- Role: one arm on each side ties the top of a robot's central column to the side frame, just under the head.
- Datum: robot's centreline, y outward, z from the floor, mm.
- Column: side face at y = 25.4; 19 deep from front to rear.
- Fixing tab: its inner face is at y = 176.1, and it closes that end. Both ends are welded all round.
- The head's floor plate rests on top at z = 1,078 and is welded on.
- The top tray ends 1.5 ahead of the column's front face.
- Load: a 100 N push on the head, fore or aft, puts about 57 N on each arm's outer end.
- Painted and oven-cured after welding.
- 600 a year.

The space is narrow from front to rear and free in height, so a rectangular tube on edge fits: 19.05 deep like the column, 31.75 high, wall 1.2. Its faces come flush with the column, clear of the tray, and its flat top seats the head's floor.

The push bends it across its thin direction: 57 N × 151 mm = 8.6 N m, over 709 mm³ only 12 MPa. Stock tube is therefore ample, and the work is two square saw cuts, 150.7 apart. Mild steel welds to its neighbours without special care.

Once both ends are welded the tube is sealed, and air heated in the paint oven would blow out through a pore in the weld and spoil the coating. One 3 mm vent prevents that. It is drilled in the underside, halfway along, where it is out of sight and spills do not run in.

The model, in CadQuery:

```python
"""Cross arm, centred on the origin. Its length runs along z, x is front to rear, and -y is down."""

import cadquery as cq

T_BOX = 1.9
RIVET_NUT_HEAD = 1
FLANGE_Y = 180  # inner face of the side frame
TUBE_D, TUBE_W, TUBE_WALL, TUBE_R = 31.75, 19.05, 1.2, 2
COLUMN_W = 50.8
ARM_VENT = 3
SHIM = (5.3, 10, 1)  # ISO 7089; goes in last between the fixing tab and the side frame's rivet nut, and is doubled or left out to suit the gap
EAR_Y = FLANGE_Y - RIVET_NUT_HEAD - SHIM[2]
ARM_LENGTH = EAR_Y - T_BOX - COLUMN_W / 2

bore = (
    cq.Workplane("XY")
    .box(TUBE_W - 2 * TUBE_WALL, TUBE_D - 2 * TUBE_WALL, ARM_LENGTH)
    .edges("|Z")
    .fillet(TUBE_R - TUBE_WALL)
)

# weld vent underneath
vent = (
    cq.Workplane("XZ", origin=(0, -TUBE_D / 2, 0))
    .circle(ARM_VENT / 2)
    .extrude(2 * TUBE_WALL, both=True)
)

arm = (
    cq.Workplane("XY")
    .box(TUBE_W, TUBE_D, ARM_LENGTH)
    .edges("|Z")
    .fillet(TUBE_R)
    .cut(bore)
    .cut(vent)
)

result = arm
```
